Pulling a plug on top of the drone cuts power to all its motors. The plug's socket needs a firm seat that takes the hand's push and pull; allow 50 N each way.

Datum: a point on the hub's top plate, x toward the craft's middle, z up. The socket is an XT90, with a body 21 mm wide in y, 10 mm thick and 10 mm long, and a shallow finger grip in the middle of each broad face, 10.5 mm wide, 5 mm long and 0.5 mm deep. Its axis starts 1 mm above the datum and leans 20° outward; the body's upper end is 12 mm along it. Two 5 mm leads, 10.9 mm apart, leave the lower end and go down through a 12 x 23 mm slot centred on the datum.

The plate is 2 mm thick. Two M3 threads, 5 mm long, lie under it at (-15, -6) and (-5.5, 17). 20 a year, outdoors, dry.

Push and pull run along the socket's axis, so both are taken by shape. The seat is 21.3 mm wide, and below it a lead channel of 16.9 mm leaves a 2.2 mm step on each side. The socket's body lands on these steps when the plug is pushed in. For the pull, a low rib on the back wall fits into the socket's finger grip.

The cradle has a 3 mm back and 2 mm sides, and is open toward the craft's middle so that the wired socket slides in sideways. Its sides stop 1 mm short of the socket's front. A cable tie round both therefore presses on the socket and keeps it on the rib.

The foot is 3 mm thick and joins both screw positions. With the plate's 2 mm, an M3 x 10 screw fills the 5 mm thread.

It is printed solid in PETG, foot on the bed; the 20° lean needs no support.

The part in build123d (millimetres):

```python
"""Key bracket. A foot under two of the top plate's screws, and a leaning cradle for the arming key's socket."""

import math
from collections import namedtuple
from build123d import *

ARMS = 8
ARM_STEP = 360 / ARMS
ARM_ANGLES = [k * ARM_STEP for k in range(ARMS)]
HUB_R = 95  # hub axis to the panels' outer faces
FLOOR_Z = 145  # underside of the hub
PLATE_T = 2
PANEL_H = 66
FLOOR_TOP = FLOOR_Z + PLATE_T
TOP_Z = FLOOR_TOP + PANEL_H
DECK_Z = TOP_Z + PLATE_T
M3_CLEAR = 3.4
PLAY = 0.3  # between a printed piece and what goes into it
PANEL_SCREW_IN = 7
PANEL_SCREW_Y = 23
PANEL_SCREWS = [(HUB_R - PANEL_SCREW_IN, side * PANEL_SCREW_Y) for side in (-1, 1)]
Connector = namedtuple("Connector", "w t pitch pin nose socket_l plug_l")
XT90 = Connector(21, 10, 10.9, 4.5, 10, 10, 20)  # standard XT90 shell
KEY_AT = (-73, 29)
KEY_KNEE_Z = 216
KEY_LEAN = 20
KEY_REACH = 12
BRACKET_FOOT, BRACKET_BACK, BRACKET_SIDE = 3, 3, 2
MAIN_D = 5


def turned(angle, points):
    c, s = math.cos(math.radians(angle)), math.sin(math.radians(angle))
    return [(x * c - y * s, x * s + y * c) for x, y in points]


PLATE_SCREWS = [p for a in ARM_ANGLES for p in turned(a, PANEL_SCREWS)]
BRACKET_SCREWS = sorted(PLATE_SCREWS, key=lambda p: math.dist(p, KEY_AT))[:2]


def cradle_outline():
    """Square to the arming key: a back and two sides, which stop short of the socket's front."""
    with BuildSketch() as cradle:
        with Locations((-XT90.t / 2 - BRACKET_BACK, 0)):
            Rectangle(BRACKET_BACK + XT90.t - 1, XT90.w + PLAY + 2 * BRACKET_SIDE, align=(Align.MIN, Align.CENTER))
        chamfer(cradle.vertices().group_by(Axis.X)[0], BRACKET_BACK)
    return cradle.sketch


screws = [(x - KEY_AT[0], y - KEY_AT[1]) for x, y in BRACKET_SCREWS]
mouth = Plane(Pos(0, 0, KEY_KNEE_Z - DECK_Z) * Rot(0, -KEY_LEAN, 0) * Pos(0, 0, KEY_REACH))
with BuildPart() as bracket:
    extrude(mouth.offset(-0.5) * cradle_outline(), amount=-2 * KEY_REACH)
    split(bisect_by=Plane.XY)
    split(bisect_by=Plane.YZ.offset(BRACKET_BACK), keep=Keep.BOTTOM)  # blunt toes
    with BuildSketch():
        with Locations(*screws):
            Circle(M3_CLEAR + 0.6)
        Rectangle(2 * BRACKET_BACK, XT90.w + PLAY + 2 * BRACKET_SIDE, align=(Align.MAX, Align.CENTER))
        make_hull()
        with Locations(*screws):
            Circle(M3_CLEAR / 2, mode=Mode.SUBTRACT)
    extrude(amount=BRACKET_FOOT)
    for width, depth in ((XT90.w + PLAY, XT90.socket_l), (XT90.pitch + MAIN_D + 1, 2 * KEY_REACH)):  # seat and lead channel; the step between them takes the push
        with BuildSketch(mouth):
            with Locations((XT90.t / 2, 0)):
                Rectangle(2 * XT90.t, width)
        extrude(amount=-depth, mode=Mode.SUBTRACT)
    with Locations(mouth.location * Pos(-XT90.t / 2, 0, -XT90.socket_l / 2)):  # a rib in the socket's finger grip takes the pull
        Box(1, XT90.w / 2 - 2 * PLAY, XT90.socket_l / 2 - 2 * PLAY)

result = bracket.part
```
